Between the hinge and the skid of a drone's landing leg runs a straight strut, which is needed 240 times a year. Along the leg from the skid's axis, the lower socket has its floor at 13 mm and its mouth at 62, and the upper one its mouth at 313 and its floor at 343; both are bored 30.2 mm. M3 bolts cross the strut at 24 and 321 mm, both in the plane in which the leg folds. The leg leans 23° outward. A landing pushes the skid up with 180 N, at worst at its end, 238 mm fore or aft of the leg. The drone flies, so mass counts. The shop doesn't cut fibre composites.

The worst landing is the one on the skid's end. It gives 180 x 238 = 42.8 N·m, which bends the leg sideways with 39 N·m and twists it with 17. The lean adds 180 x sin 23° x 313 = 22 N·m at the upper socket's mouth. Together that is 45 N·m.

A round tube suits loads from both directions and fits the sockets as bought. In 6061-T6, 30 mm across with a 1 mm wall, its section modulus is 639 mm³ and the bending stress about 70 MPa, well below yield. It weighs about 80 g.

It is sawn to 330 mm, the distance between the socket floors, so it beds on both and the M3 bolts needn't carry the landing's push. Their 3.1 mm holes, 11 and 308 mm from the lower end, are drilled in one jig, which keeps them in one plane and the skid parallel to the hinge's axis.

The part in CadQuery (millimetres):

```python
"""Leg tube."""

import cadquery as cq

LEG_L = 385
TUBE_D = 30
TUBE_WALL = 1
KNUCKLE_FLOOR = 42
KNUCKLE_BOLT = 64
TEE_FLOOR = 13
TEE_BOLT_Z = 24
LEG_TUBE_L = LEG_L - KNUCKLE_FLOOR - TEE_FLOOR

LEG_TUBE_HOLES_Z = (TEE_BOLT_Z - TEE_FLOOR, LEG_L - TEE_FLOOR - KNUCKLE_BOLT)


def make_leg_tube():
    """z = 0 is the lower end, 13 mm up the leg from the skid's axis; z runs up the leg, and x lies in the plane in which it folds."""
    tube = (
        cq.Workplane("XY")
        .circle(TUBE_D / 2)
        .circle(TUBE_D / 2 - TUBE_WALL)
        .extrude(LEG_TUBE_L)
    )
    holes = (
        cq.Workplane("YZ")
        .pushPoints([(0, z) for z in LEG_TUBE_HOLES_Z])
        .circle(1.55)
        .extrude(20, both=True)
    )
    return tube.cut(holes)


result = make_leg_tube()
```
